Hikers may want to hang a 2.85 kg waist-worn device from shoulder straps, and for that the padded belt needs four attachment points on its upper edge, each carrying about 7 N. The edge is 4 mm thick over its binding tape, and measured down from it the cushion on the wearer's side begins at 8 mm; outward and upward there is free room, except that behind the wearer's back the frame's upper cross tube, 15 mm thick, runs below: its top is 13 mm under the edge, 20 mm out from the belt's middle. With four on every device, 40,000 a year are needed, and they live in rain, sweat and sun.

The piece has to sit astride a soft edge and offer an eye on the outside, so I make it one moulding in PA6, which is tough enough to be knocked about. Plain PA6 turns brittle in the sun, so it must be a grade stabilised with carbon black. Two legs, 22 mm wide and 6 mm deep, straddle the belt and stop short of the cushion. They stand 4.1 mm apart at the top and slightly more at the foot, so the clip pushes on easily. Friction alone wouldn't hold a strap's pull, so it is tacked on with thread. The legs cover the binding and have no holes, so the thread goes in several turns through the eye's opening, over the clip's top and through the belt's cloth just under the legs, above the cushion.

The eye is 24 mm wide and reaches 16 mm out from the belt's middle, drooping at 35 degrees. Its opening is 18 mm wide inside a 3 mm rim, about 2.5 mm thick. With 7 N on the outer bar, 9 mm from the opening's root, the two side rims, which draft thins to 2.7 mm there, see 7 x 9 / 5.6 = about 11 MPa.

The part in CadQuery (millimetres):

```python
"""Belt clip. Grips the belt's upper edge; its drooping eye takes a shoulder strap. x runs along the edge, y outward."""

import math
import cadquery as cq

DRAFT = 1
BINDING_T = 0.5
PANEL_T = 3
CLIP_W, CLIP_WALL, CLIP_DROP, CLIP_TOP, CLIP_EYE, CLIP_REACH, CLIP_DROOP = 24, 2, 6, 2.6, 3, 16, 35
CLIP_PLAY = 0.25

CLIP_HALF = PANEL_T / 2 + BINDING_T + CLIP_PLAY + CLIP_WALL
CLIP_FALL = (CLIP_REACH + 1 - CLIP_HALF) * math.tan(math.radians(CLIP_DROOP))

half, hole = CLIP_W / 2, CLIP_W / 2 - CLIP_EYE
height = CLIP_FALL + CLIP_TOP + 1

# Side profile, with its two upper bends rounded
clip = (
    cq.Workplane("YZ")
    .polyline([
        (-CLIP_HALF, 0),
        (CLIP_HALF, 0),
        (CLIP_REACH + 1, -CLIP_FALL),
        (CLIP_REACH + 1, CLIP_TOP + 0.4 - CLIP_FALL),
        (CLIP_HALF + 0.6, CLIP_TOP),
        (0.06 - CLIP_HALF, CLIP_TOP),
    ])
    .close()
    .extrude(CLIP_W, both=True)
)
clip = clip.edges(cq.selectors.NearestToPointSelector((0, CLIP_HALF + 0.6, CLIP_TOP))).fillet(2)
clip = clip.edges(cq.selectors.NearestToPointSelector((0, 0.06 - CLIP_HALF, CLIP_TOP))).fillet(1.2)

# Plan outline
plan = (
    cq.Sketch()
    .polygon([
        (-half, -CLIP_REACH),
        (half, -CLIP_REACH),
        (half, CLIP_REACH),
        (-half, CLIP_REACH),
        (-half, -CLIP_REACH),
    ])
    .vertices(">Y")
    .fillet(11)
    .reset()
)
clip = clip.intersect(
    cq.Workplane("XY", origin=(0, 0, -CLIP_FALL)).placeSketch(plan).extrude(height, taper=DRAFT)
)

# Strap eye, widening upwards
eye = (
    cq.Sketch()
    .polygon([
        (-hole, CLIP_HALF + 1.5),
        (hole, CLIP_HALF + 1.5),
        (hole, CLIP_REACH - CLIP_EYE),
        (-hole, CLIP_REACH - CLIP_EYE),
        (-hole, CLIP_HALF + 1.5),
    ])
    .vertices("<Y")
    .fillet(1)
    .reset()
    .vertices(">Y")
    .fillet(6)
    .reset()
)
clip = clip.cut(
    cq.Workplane("XY", origin=(0, 0, -CLIP_FALL)).placeSketch(eye).extrude(height, taper=-DRAFT)
)

# Legs on both sides of the belt
leg = cq.Sketch().rect(CLIP_W - 2, CLIP_WALL + 0.2).vertices().fillet(0.6).reset()
for side in (1, -1):
    clip = clip.union(
        cq.Workplane("XY", origin=(0, side * (CLIP_HALF - (CLIP_WALL + 0.2) / 2), 0))
        .placeSketch(leg)
        .extrude(-CLIP_DROP, taper=DRAFT)
    )

result = clip
```
